- A plate stands at each end of a satellite's gas tank, and one of the two holds the tank by its neck. 2,880 a year, both alike.
- Datum: the tank's axis, 107 mm above the deck and midway between two rails 255 mm apart. The rails are 100 mm high.
- The neck is threaded M24 × 1.5. It starts at a 44 mm shoulder, 8 mm from the tank's end, and is 26 mm long. A 4 mm washer, 44 across, and a 12 mm nut go on it.
- The tank comes down from above with its neck in place.
- Full, it weighs 15.5 kg. At 6 g along its axis the neck carries 912 N. Two saddles with straps, between the plates, hold the tank across its axis.
- The tank lengthens under pressure, so its other end must stay free.

The neck has to drop in from above and then be gripped along its axis. That calls for a flat plate with an open slot, clamped between the shoulder and the nut.

I cut it by laser from 8 mm 6061-T6. Plate, washer and nut take 24 of the neck's 26 mm. The slot is 28 mm wide and its round bottom lies 14 mm under the axis, so the neck has 2 mm of room and finds its own place before the nut is tightened. The shoulder bears on 8 mm of plate on each side.

The plate fills the 255 mm between the rails and is welded to both and to the deck, so the 912 N across it is held on three sides. Its edges stop at 98 mm, just under the rails' tops. Only the middle rises, to 137 mm, which is 8 mm above the shoulder.

CAD program (build123d, mm):

```python
"""Tank bulkhead, drawn lying flat: Y = 0 is the deck, and the tank's axis runs along Z through X = 0, Y = 107."""

from build123d import *

REAR_Y = 720
STEP_Y = 440
RAIL_W, RAIL_H = 25, 100
SIDE_BAY = REAR_Y - RAIL_W - STEP_Y  # clear width between the two rails
TANK_LIFT = 107
BULKHEAD_T = 8
NECK_SLOT = 28
NECK_SHOULDER = 44


def outline(points, plane=Plane.XY):
    """A sketch through corners (x, y) or (x, y, radius)."""
    with BuildSketch(plane, mode=Mode.PRIVATE) as sketch:
        with BuildLine():
            Polyline(*[p[:2] for p in points], close=True)
        make_face()
        for x, y, radius in [p for p in points if len(p) == 3]:
            fillet(sketch.vertices().sort_by_distance((x, y, 0))[0], radius)
    return sketch.sketch


half, rail, crest, slot = SIDE_BAY / 2, RAIL_H - 2, TANK_LIFT + NECK_SHOULDER / 2 + 8, NECK_SLOT / 2
right = [(half, 0, 1), (half, rail, 2), (70, rail, 10), (36, crest, 6), (slot, crest, 3), (slot, TANK_LIFT - slot, slot - 1)]
with BuildPart() as plate:
    extrude(outline(right + [(-x, y, r) for x, y, r in reversed(right)]), BULKHEAD_T)

result = plate.part
```
